- Carries the outer rotor of a drone motor in two ball bearings. Motor torque goes from rotor to propeller directly, not through this part.
- Datum: underside of the lower bearing, z up.
- Bearings: 15 mm bore, at z 0 to 9 and 26 to 35, with a spacer between their inner rings and a shim above, both of 15.1 mm bore.
- Below them: a washer, 20 mm across and 3.5 mm thick with a 6.6 mm hole, must clamp the inner rings upward.
- Rotor cover, aluminium: 16.00 mm bore from z 37.5 to 48, chamfered 0.4 mm at its top, then a 19.2 mm recess up to z 50.
- Propeller hub: centred by its 19 mm bore, z 50 to 53.
- Loads: 365 N of thrust upward, at 3,400 rpm.
- Wet with spray and wash water; 1,000 a year.

Thrust is the load to carry, so it should pass through a shoulder and not rely on a press fit. A head 18.96 mm across sits on the cover's step at z 48. Its 61 mm² of contact sees 365 / 61 = 6 MPa from thrust. The clamping screw pulls on the same step: tightened to 6 N m, an M6 gives about 6 / (0.2 × 0.006) = 5,000 N. Together that is at most 5,365 / 61 = 88 MPa, a third of the 276 MPa at which the cover's 6061-T6 yields. The same head rises to z 52.5 and centres the propeller hub.

Below it, a 16.04 mm neck presses into the cover with 0.04 mm of interference. The journal is 15.006 mm for a light press in both bearings. The shaft stops at z 0.4, so the washer bears on the inner ring and not on the shaft's end. An M6 thread there, 12 mm deep, takes the clamping screw.

The material is 420 stainless, for the wet. It is turned with grinding stock, hardened to 34 HRC, then ground in one holding so that neck and journals share an axis. A 9 mm bore, 28 mm deep from the top, takes out about 14 g.

The model, in FreeCAD:

```python
"""Shaft. The lower bearing's underside, z 0 in the brief, is at z 46 here; z points up in both."""

import math
import FreeCAD as App
import Part
from FreeCAD import Vector

bearing_bore = 15
cover_hub_z = 83.5
shaft_neck_d, shaft_head_d, shaft_head_z, shaft_top = 16, 19, 94, 98.5
shaft_end, shaft_bore, shaft_bore_deep, end_thread = 46.4, 9, 28, 12
TAP_DRILL = {2.5: 2.05, 3: 2.5, 4: 3.3, 5: 4.2, 6: 5}
PITCH = {2.5: 0.45, 3: 0.5, 4: 0.7, 5: 0.8, 6: 1}


def half_section(points):
    """The outline (radius, height) of a turned piece."""
    return Part.Face(Part.makePolygon([Vector(r, 0, z) for r, z in points + points[:1]]))


def drilled_deep(size, thread):
    return thread + 2 * PITCH[size]


def tapped_hole(size, thread):
    """A blind tapped hole from the origin toward -z: the thread, its run-out and the drill's point."""
    r, deep = TAP_DRILL[size] / 2, drilled_deep(size, thread)
    points = [(0, 0), (size / 2, 0), (size / 2, -thread), (r, -thread), (r, -deep), (0, -deep - r * math.tan(math.radians(20)))]
    return half_section(points).revolve(Vector(0, 0, 0), Vector(0, 0, 1), 360)


journal_r, neck_r = (bearing_bore + 0.006) / 2, (shaft_neck_d + 0.04) / 2
neck_z = cover_hub_z + 0.5
shaft_outside = [(journal_r - 0.5, shaft_end), (journal_r, shaft_end + 1), (journal_r, neck_z), (neck_r, neck_z + 1), (neck_r, shaft_head_z),
                 (shaft_head_d / 2 - 0.02, shaft_head_z), (shaft_head_d / 2 - 0.02, shaft_top - 0.5), (shaft_head_d / 2 - 0.52, shaft_top)]

bore_end = shaft_top - shaft_bore_deep
bore = [(shaft_bore / 2, shaft_top), (shaft_bore / 2, bore_end), (0, bore_end - shaft_bore / 2 * math.tan(math.radians(20)))]
shaft = half_section([(0, shaft_end)] + shaft_outside + bore).revolve(Vector(0, 0, 0), Vector(0, 0, 1), 360)

end_hole = tapped_hole(6, end_thread)
end_hole.Placement = App.Placement(Vector(0, 0, shaft_end), App.Rotation(Vector(1, 0, 0), 180))
shaft = shaft.cut(end_hole)

result = shaft
Part.show(result)
```
